A camera head tilts between two upright cheeks on a pipe crawler. A servo carries it on one side; you design the plain pivot on the other. It must go in from outside, after the head is in place.

Measure inward from the cheek's outer face. The cheek is 3 mm thick, with a 6.5 mm hole on the axis and four M3 threads on a 16 mm circle at 45 degrees; its end is rounded to 12 mm radius. The head's plastic bush, 6.04 mm bore, lies from 3.5 to 7.5 mm deep. The servo's case begins at 9.7. Outside, stay within 13 mm of the axis.

If someone grabs the crawler by its head, this side takes 64 N. The head turns 100 degrees, slowly, in dirty water. We build 400 a year.

Because it is fitted from outside, the pivot is a pin with a flange, turned from 303 stainless, which cuts freely and gives the plastic bush a smooth journal. The sulphur that makes it cut freely also lets it pit sooner than 304 in salty or foul water, so rinse the pivot after use and change a pin that has roughened.

The pin is 5.95 mm in diameter, 0.09 less than the bush. It reaches 8 mm in, through the whole bush and 1.7 mm short of the servo. A 0.5 mm chamfer leads it into the bore.

The cheek's hole is 0.55 mm larger than the pin, so the pin never bears there and the four screws hold it where the bush puts it. The flange is 24 mm across, like the cheek's rounded end, and 2 mm thick, with 3.4 mm holes drilled in a jig.

With 64 N at the middle of the bush, 5.5 mm from the flange, the root sees 64 x 5.5 / 20.7 = 17 MPa. The diameter is set by the bush, not by strength.

The model, in FreeCAD:

```python
"""Idler pin. z = 0 is the cheek's outer face and z points outward, so depths inward are negative."""

import math

import FreeCAD as App
import Part
from FreeCAD import Vector

CLEAR = {2: 2.4, 2.5: 2.9, 3: 3.4, 4: 4.5, 5: 5.5}  # ISO 273 medium
EDGE = 0.5


def polar(r, angle):
    return r * math.cos(math.radians(angle)), r * math.sin(math.radians(angle))


def bolt_circle(d, count, start=45):
    return [polar(d / 2, start + k * 360 / count) for k in range(count)]


HORN_PCD = 16
IDLER_D = 5.95
IDLER_L = 8
IDLER_FLANGE = 24
IDLER_T = 2


def blind(d, depth, x, y, z):
    """A hole of this depth under the point."""
    return Part.makeCylinder(d / 2, depth, Vector(x, y, z - depth))


def turned(points):
    """A half section (radius, z), revolved about Z."""
    corners = [Vector(r, 0, z) for r, z in points]
    half = Part.Face(Part.makePolygon([*corners, corners[0]]))
    return half.revolve(Vector(0, 0, 0), Vector(0, 0, 1), 360)


def idler_outside():
    return [(IDLER_D / 2 - EDGE, -IDLER_L), (IDLER_D / 2, EDGE - IDLER_L), (IDLER_D / 2, 0), (IDLER_FLANGE / 2, 0), (IDLER_FLANGE / 2, IDLER_T)]


pin = turned([(0, -IDLER_L), *idler_outside(), (0, IDLER_T)])
pin = pin.cut([blind(CLEAR[3], IDLER_T, x, y, IDLER_T) for x, y in bolt_circle(HORN_PCD, 4)])

result = pin
Part.show(result)
```
